Upper body of a pool cleaner. x runs back from the front axle, z up from the pool floor.

It sits on a lower shell up to 252 mm wide, whose edge is at z = 204 at x = 0 and rises 1 in 10 rearward. At the front it closes the body down to a shelf at z = 124. Four posts end at z = 198, at x = 84 and 216, y = ±97, for 3.9 mm screws.

The lid's seat is parallel to the edge, 37 mm above it. A canister lifts out square to it: from 14.5 to 190 mm along the seat, ±86 mm wide. Its two hooks, at y = ±92.5 to 99, swing at a 17 mm radius about a pivot 118 mm along the seat and 13.5 mm above it, and must catch. A pump duct 78 mm across comes up at x = 236. A 14 mm cable sleeve leaves at (266, 76, 240), 50 degrees outward. The lifting handle screws on at x = -10, y = ±67, z = 232, and carries 130 N in a jerk. Sun, chlorine; 40,000 a year.

Everything the owner touches meets here, so I make it one moulding in ASA, which stands the sun, with a wall of about 2.8 mm.

The dome is cut flat along the lid's seat. The opening is 176.5 x 177 mm, just enough for the canister. Beside it, two slots on each side leave a 5 mm bridge, and the hooks swing under that, so no separate latch is needed.

Behind the deck the dome rises into a nozzle round the pump duct, with under 2 mm between them. It narrows and leans rearward toward its mouth, which speeds up the jet and turns it back.

At the front a scoop makes room for fingers. Two hollow posts rise from it to z = 232 and take the handle's screws from inside, 65 N each. The four cover screws sit in deep wells under the lid. The notch for the cable is open at the bottom, so the cover lifts off over it. Every wall draws upward, and the mould parts just above the seam; at the front its parting line steps down to the cover's lower edge at z = 117.

CAD program (CadQuery, mm):

```python
"""Top cover."""

import math
import cadquery as cq

WALL = 2.8
CLEAR = 4.4
WELL = 8.6
CHASSIS_RIM = 113
SEAM_Z, SLOPE = 204, 5.7
RISE = math.tan(math.radians(SLOPE))
FOOT = [(x, y, CHASSIS_RIM) for x, y in ((-60, 110), (0, 110), (40, 110), (72, 110), (100, 110), (155, 110), (207, 110), (248, 109.5), (278, 101), (289, 60), (293, 0))]
CREASE = [(-60, 116, 142), (0, 118.5, 145), (40, 120, 147), (72, 120.5, 137), (100, 121, 127), (155, 121, 132), (207, 120, 145), (250, 116, 155), (281, 104, 159), (292, 61, 160), (296, 0, 160)]
UPPER = {
    0: [(-60, 119), (0, 122), (40, 124), (72, 125), (100, 126), (155, 126), (207, 124), (252, 120), (285, 106.5), (298, 63), (303, 0)],
    20: [(-60, 113), (0, 116), (40, 118), (72, 119), (100, 120), (155, 120), (207, 118), (251, 113), (282, 100), (295, 60), (300, 0)],
    37: [(-60, 103), (0, 106), (40, 108), (72, 109.5), (100, 110), (155, 110), (207, 108), (249, 103), (277, 91), (289, 55), (294, 0)],
    47: [(-60, 93), (0, 96), (40, 98), (72, 99.5), (100, 100), (155, 100), (207, 98), (246, 93), (271, 82), (283, 50), (288, 0)],
}
FRONT = [(100, -35, -26, 122), (168, -32, -20, 122), (204, -29, -12, 122), (262, -17, 4, 96)]  # z, x in the middle, x at the side, half width
FRONT_CORNER = 14
FRONT_SIDE = 112
APRON_Z = 117
SEAM_GAP = 0.3
COVER_SCREWS = [(x, y) for x in (84, 216) for y in (-97, 97)]
POST_Z = 198
NOZZLE = [(240, 236, 43.5, 0), (268, 236, 42.8, 0), (283, 242, 36.3, 0.15), (300, 251, 26.8, 0.35)]  # z, x, radius, taper to the front
NOZZLE_LIP = (222, 298, 15)  # x, z, fall to the rear in degrees
SCOOP = (8, 79, 206)  # back, half width, floor
GRIP_SCREWS = [(-10, y) for y in (-67, 67)]
GRIP_Z = 232
RELIEF_D = 14
CLAMP = cq.Location((266, 76, 240), (0, 0, 1), 50)  # the cable leaves along its x
DECK_H = 37
DECK_END = 233
OPENING = (14, 190.5, 88.5)
PIVOT = (118, 13.5)
LOCK_Y = (92.5, 99)


def tan(degrees):
    return math.tan(math.radians(degrees))


def polar(radius, degrees):
    return radius * math.cos(math.radians(degrees)), radius * math.sin(math.radians(degrees))


def block(x0, x1, y0, y1, z0, z1):
    return cq.Workplane("XY").box(x1 - x0, y1 - y0, z1 - z0, centered=False).translate((x0, y0, z0))


def across(corners, half):
    """An outline in x and z, drawn to half on both sides of the middle."""
    return cq.Workplane("XZ").polyline(corners).close().extrude(half, both=True)


def posts(points, d, z0, z1, draft=0.0):
    """Rounds of diameter d at z0 that narrow toward z1 by their draft; a negative draft widens them."""
    foot, long = cq.Vector(0, 0, z0), z1 - z0
    if draft:
        solid = cq.Solid.makeCone(d / 2, d / 2 - long * tan(draft), long, foot)
    else:
        solid = cq.Solid.makeCylinder(d / 2, long, foot)
    return cq.Workplane("XY").pushPoints(points).eachpoint(lambda loc: solid.moved(loc))


def ring_wire(half, inset=0.0, height=None):
    """A section round the body, from a half row of its points, moved inward by inset."""
    row = [cq.Vector(x, -y, z) for x, y, z in half] + [cq.Vector(*p) for p in half[-2::-1]]
    steps = [0, 60, 100, 132, 160, 215, 267, 311, 346, 392, 454]
    steps += [2 * steps[-1] - s for s in steps[-2::-1]]
    if inset:
        curve = cq.Edge.makeSpline(row, parameters=steps)
        ways = [curve.tangentAt(s, mode="parameter") for s in steps]
        row = [p + cq.Vector(-w.y, w.x, 0).normalized() * inset for p, w in zip(row, ways)]
    if height is not None:
        row = [cq.Vector(p.x, p.y, SEAM_Z + height + RISE * p.x) for p in row]
    return cq.Wire.assembleEdges([cq.Edge.makeSpline(row, parameters=steps), cq.Edge.makeLine(row[-1], row[0])])


def upper_wire(height, inset=0.0, shift=0.0):
    return ring_wire([(x, y, 0) for x, y in UPPER[height]], inset, height + shift)


def lower_body():
    """From the foot over the crease to the seam."""
    return cq.Workplane(obj=cq.Solid.makeLoft([ring_wire(FOOT), ring_wire(CREASE), upper_wire(0)], True))


def front_body(inset):
    """All that lies behind the bowed front face, which sweeps back into the flanks."""
    wires, half = [], (0.3, 0.55, 0.72, 0.83, 0.91, 0.97, 1.02, 1.07)
    steps = [*(-f for f in half[::-1]), 0, *half]
    for z, middle, side, wide in FRONT:
        row = [
            cq.Vector(middle + (side - middle) * (f * wide / FRONT_SIDE) ** 2 + FRONT_CORNER * f**14 + inset, -f * (wide - 0.7 * inset), z)
            for f in steps
        ]
        edge = row[0].x
        rest = [row[-1], *(cq.Vector(x, y, z) for x, y in ((edge, -170), (360, -170), (360, 170), (edge, 170))), row[0]]
        sides = [cq.Edge.makeLine(a, b) for a, b in zip(rest, rest[1:])]
        wires.append(cq.Wire.assembleEdges([cq.Edge.makeSpline(row, parameters=[100 * f for f in steps]), *sides]))
    return cq.Workplane(obj=cq.Solid.makeLoft(wires)).union(block(80, 360, -170, 170, FRONT[-1][0], 320))


def under_seam(height=0.0):
    return across([(-100, 0), (400, 0), (400, SEAM_Z + height + RISE * 400), (-100, SEAM_Z + height - RISE * 100)], 200)


def nozzle(inset):
    wires = []
    for z, x, radius, taper in NOZZLE:
        front = inset * (1 + 1.6 * taper)
        points = [polar(1, a) for a in range(0, 360, 30)]
        row = [
            cq.Vector(x + (front - inset) / 2 + c * (radius - (front + inset) / 2), s * (radius + 10 * taper - inset) * (1 + taper * c * 0.6), z)
            for c, s in points
        ]
        wires.append(cq.Wire.assembleEdges([cq.Edge.makeSpline(row, periodic=True, parameters=list(range(13)))]))
    return cq.Workplane(obj=cq.Solid.makeLoft(wires))


def over_lip():
    x, z, fall = NOZZLE_LIP
    return across([(x - 60, z + 60 * tan(fall)), (x + 70, z - 70 * tan(fall)), (x + 70, 340), (x - 60, 340)], 60)


def scoop(inset):
    back, half, floor = SCOOP
    grown = (300 - floor) * tan(1.5)
    mouth = cq.Sketch().rect(back + grown + 70 + 2 * inset, 2 * (half + grown + inset)).vertices().fillet(6 + inset)
    down = cq.Plane(origin=((back + grown - 70) / 2, 0, 300), xDir=(1, 0, 0), normal=(0, 0, -1))
    return cq.Workplane(down).placeSketch(mouth).extrude(300 - floor + inset, taper=1.5)


def cover_body(inset):
    """The dome with its deck, scoop, screw wells and nozzle, moved inward by inset; a room is open below the seam."""
    top = max(UPPER)
    lean = {0: 1, 20: 1.1, 37: 1.3, top: 0.55}
    wires = [upper_wire(h, inset * lean[h], -inset * (h == top)) for h in UPPER]
    over_deck = (
        across([(-120, -inset), (DECK_END + inset, -inset), (DECK_END + 6 + inset, 30), (-120, 30)], 150)
        .rotate((0, 0, 0), (0, 1, 0), -SLOPE)
        .translate((0, 0, SEAM_Z + DECK_H))
    )
    return (
        cq.Workplane(obj=cq.Solid.makeLoft(wires))
        .cut(over_deck)
        .union(nozzle(inset))
        .cut(scoop(inset))
        .union(under_seam(SEAM_GAP).cut(scoop(inset)) if inset else lower_body())
        .cut(posts(COVER_SCREWS, WELL + 1.5 * inset, POST_Z + WALL - inset, 280, -0.6))
        .intersect(front_body(inset))
    )


def cable_notch():
    half = RELIEF_D / 2 + 0.2
    notch = (
        cq.Workplane("YZ", origin=(-10, 0, 0))
        .polyline([(-half - 1, -16), (half + 1, -16), (half, half), (-half, half)])
        .close()
        .extrude(70)
        .edges("|X")
        .edges(">Z")
        .fillet(half - 0.2)
    )
    return cq.Workplane(obj=notch.val().moved(CLAMP))


def deck_holes():
    front, rear, half = OPENING
    flat = math.cos(math.radians(SLOPE))
    holes = block(front * flat, rear * flat, -half, half, SEAM_Z + 30, 280).edges("|Z").fillet(6)
    for x0, x1 in ((PIVOT[0] - 23, PIVOT[0] - 2.5), (PIVOT[0] + 2.5, PIVOT[0] + 9)):
        for y0, y1 in ((-LOCK_Y[1] - 1, -LOCK_Y[0] + 1), (LOCK_Y[0] - 1, LOCK_Y[1] + 1)):
            holes = holes.union(block(x0 * flat, x1 * flat, y0, y1, SEAM_Z + 30, 280))
    return holes


cover = (
    cover_body(0)
    .cut(cover_body(WALL))
    .cut(block(-70, 330, -140, 140, 90, APRON_Z))
    .cut(over_lip())
)

# hollow posts inside the lifting handle
cover = (
    cover.union(posts(GRIP_SCREWS, 12.8, SCOOP[2] - 1, GRIP_Z, 1))
    .cut(posts(GRIP_SCREWS, WELL + 0.4, SCOOP[2] - WALL - 1, GRIP_Z - WALL, 1))
    .cut(posts(GRIP_SCREWS, CLEAR, GRIP_Z - 4, GRIP_Z))
)

cover = (
    cover.cut(posts(COVER_SCREWS, CLEAR, POST_Z, POST_Z + 4))
    .cut(cable_notch())
    .cut(deck_holes())
)

result = cover
```
